A robot's hose arm swings freely round a fixed 17 mm post, and this part joins the arm to its bearings. Heights start at the post's shoulder. Two sealed bearings, 17 × 30 × 7 mm, occupy 0 to 7 mm and 39 to 46 mm; their inner rings slide on the post and a circlip holds the upper one. The arm is an aluminium tube, 25 mm across with a 3 mm wall, that leaves at a right angle with its axis at 31 mm. A hand leaning on the arm's end gives 62 N m. A fixed collar lies 2 mm below the shoulder. Wash water runs over it all. One per robot, 150 a year.

I weld the arm's tube on, and that weld is what makes this part awkward. The tube covers heights from 18.5 to 43.5 mm, which overlaps the upper bearing, so the heat would pull a finished seat out of round. The hub is therefore turned from 6061 with stock left in both seats, and these are bored to size after the tube is on.

The seats are 29.98 mm, a light press on the outer rings, since the inner rings slide. The 62 N m becomes a pair of forces, 62 / 0.039 = 1.6 kN on each bearing.

Outside it is 36 mm across, which leaves 3 mm of wall round the bearings. Between them the bore narrows to 25 mm. That gives each outer ring a shoulder, clears the post, and thickens the wall to 5.5 mm where most of the weld lies.

At 48 mm long it stands 1 mm past each bearing and clears the collar by 1 mm.

The part in CadQuery (millimetres):

```python
"""Arm hub. Its two bearing seats are bored to size after the tube is welded on. z = 0 is its lower end, 1 mm below the post's shoulder."""

import cadquery as cq

CHAMFER = 0.5  # lead-in on shafts and bores
ALU_GRIP = 0.02
B6903 = (17, 30, 7, 21.2)
ARM_HUB_D = 36
ARM_HUB_L = 48

ARM_SEAT, ARM_HUB_BORE = (B6903[1] - ALU_GRIP, B6903[2] + 1), 25  # the seat's diameter and depth

seat, depth = ARM_SEAT

hub = (
    cq.Workplane("XY")
    .circle(ARM_HUB_D / 2)
    .circle(ARM_HUB_BORE / 2)
    .extrude(ARM_HUB_L)
    .faces(">Z").workplane().hole(seat, depth)
    .faces("<Z").workplane().hole(seat, depth)
)

# Lead-ins at both ends and where the bore meets the seats
hub = hub.edges("<Z or >Z").chamfer(CHAMFER)
hub = hub.edges(cq.selectors.RadiusNthSelector(0)).chamfer(CHAMFER)

result = hub
```
